- Passes the force of a stack of disc springs to the moving contact stem of a 12 kV vacuum circuit breaker, and pulls the contact open again.
- Heights from the springs' seat in the drive rod's cup, contacts open:
  - below 0: a guide bore of 21 mm, 6 mm deep
  - 0 to 22.2 mm: ten disc springs, 40 mm outside, 20.4 mm bore, to be kept centred; the top one presses with its outer rim. Their room is 41 mm wide
  - 27.2 to 37.2 mm: a screwed cap with a 20 mm bore, which keeps the springs in
  - 57 to 73 mm: a fixed copper bracket with a 24 mm hole
  - 79 mm: the stem's end, with an M12 thread 24 mm deep in a steel insert
- On closing, the stem rises up to 11.5 mm, and cup and cap up to 3.9 mm more.
- The joint to the stem is tightened through the gap between cap and bracket.
- 2400 N when closed; 25,000 operations indoors.
- 6,000 a year.

The part has to guide the springs, carry their force and screw into the stem, all on one axis, so I turn it in one piece from C45 bar and zinc it.

- **Flange:** 40 x 5 mm, as wide as the discs. They load its rim 10 mm out from the shank: 6 x 2400 x 10 / (π x 20 x 5²) = 92 MPa, which C45 takes without hardening.
- **Tail:** 19.95 mm, so the discs have 0.45 mm of play. It starts 1 mm inside the guide bore. After 3.9 mm of travel it is still 1.1 mm off the floor.
- **Shank:** also 19.95 mm. It slides in the cap's bore and passes the bracket with 2 mm all round.
- **Stud:** M12 behind a 9.5 mm neck, so that the shoulder, not the thread's end, seats on the stem.
- **Spanner flats:** 17 mm across, from 45 to 56 mm. They lie in the open gap, and closing brings the cap only to 41.1 mm along the plunger, so its bore never runs over them.

The part in build123d (millimetres):

```python
"""Spring plunger."""

from build123d import *

RUN = 0.05  # off a shaft that runs in its hole
UNDERCUT = (0.6, 0.3, 1.1, 2.5)  # DIN 509 E: radius, depth, ramp, length
SIDES = (-1, 1)
STEM_Z = 232
SPIGOT_D = 20
SPRING_CUP_Z = 143
DISC_SEAT = SPRING_CUP_Z + 10
DISC_STACK = 22.2
DISC, PLUNGER_FLANGE, PLUNGER_STUD, PLUNGER_FLATS, PLUNGER_FLATS_Z = (40, 20.4, 1.5), 5, 20, 17, (198, 209)


def outline(*corners, plane=Plane.XY):
    """A closed outline; a third number rounds that corner."""
    points = [c[:2] for c in corners]
    area = sum(a[0] * b[1] - b[0] * a[1] for a, b in zip(points, points[1:] + points[:1]))
    with BuildSketch() as sketch:
        Polygon(*(points if area > 0 else points[::-1]), align=None)
        for u, v, radius in (c for c in corners if len(c) == 3):
            fillet(sketch.vertices().sort_by_distance((u, v, 0))[0], radius)
    return plane * sketch.sketch


def half_section(*corners):
    """The outline (radius, z) of a round piece."""
    return outline(*corners, plane=Plane.XZ)


def stepped(start, *steps, bore=0, lead=0.4, undercuts=(), form=UNDERCUT):
    """Half section of a shaft from z = start; each step is (diameter, z of its end). Both ends have a lead-in, and the shoulders that are named an undercut."""
    corners, (radius, deep, ramp, length) = [(steps[0][0] / 2, start)], form
    for (d, z), (following, _) in zip(steps, steps[1:]):
        small, large, way = min(d, following) / 2, max(d, following) / 2, 1 if following > d else -1
        root = [(small, z - way * length), (small - deep, z - way * (length - ramp)), (small - deep, z, radius)] if z in undercuts else [(small, z)]
        corners += [*root, (large, z)][::way]
    corners.append((steps[-1][0] / 2, end := steps[-1][1]))
    if lead:
        first, last = corners[0][0], corners[-1][0]
        corners = [(first - lead, start), (first, start + lead), *corners[1:-1], (last, end - lead), (last - lead, end)]
    return half_section((bore / 2, start), *corners, (bore / 2, end))


def cut_box(x, y, z):
    """Takes the room between three pairs of limits out of the piece that is being built."""
    with Locations((sum(x) / 2, sum(y) / 2, sum(z) / 2)):
        Box(abs(x[1] - x[0]), abs(y[1] - y[0]), abs(z[1] - z[0]), mode=Mode.SUBTRACT)


shoulder = STEM_Z - DISC_SEAT
with BuildPart() as plunger:
    revolve(stepped(-1, (SPIGOT_D - RUN, DISC_STACK), (DISC[0], DISC_STACK + PLUNGER_FLANGE), (SPIGOT_D - RUN, shoulder), (9.5, shoulder + 4), (12, shoulder + PLUNGER_STUD), lead=1), Axis.Z)
    for s in SIDES:  # spanner flats
        cut_box((-SPIGOT_D, SPIGOT_D), (s * PLUNGER_FLATS / 2, s * SPIGOT_D), [z - DISC_SEAT for z in PLUNGER_FLATS_Z])

result = plunger.part
```
